Between a locknut and the last bearing of a ball screw goes a small piece that passes on the clamping force, 150 N of preload plus up to 1,270 N of thrust. Measured from the bearing's outer face along an M10 x 1 threaded journal, the housing's pocket, 22 mm wide, ends at 2 mm. The bearing's inner ring is 13.8 mm outside, and its seal begins at 14.4 mm and must not be touched. The locknut is 4 mm thick and 16 mm square, its corners turned down to 19 mm across so that it can enter the pocket, with 2 mm set screws at half its thickness that have to lie outside the pocket. It all turns together, indoors and greased; 1,200 a year.

The thickness follows from the set screws. Their near edge is 1 mm behind the locknut's face, and the pocket ends 2 mm from the bearing, so 1 mm of spacer just brings them into the open. More would only lengthen the screw.

The outside is 13.5 mm, inside the inner ring's 13.8, so nothing rubs on the seal. The bore of 10.2 mm slips over the M10 thread.

The ring's area is π/4 x (13.5² - 10.2²) = 61 mm², so 1,420 N presses it with 23 N/mm². Free-cutting steel bears that easily.

It is parted from bar, tumbled to take off the burrs, and ground on both faces. Faces out of parallel would tilt the inner ring and spoil a preload of only 150 N.

The model, in build123d:

```python
"""Spacer."""

from build123d import *

SPACER_BORE, SPACER_D, SPACER_T = 10.2, 13.5, 1  # under the locknut
UP = (Align.CENTER, Align.CENTER, Align.MIN)

with BuildPart() as spacer:
    Cylinder(SPACER_D / 2, SPACER_T, align=UP)
    Hole(SPACER_BORE / 2)

result = spacer.part
```
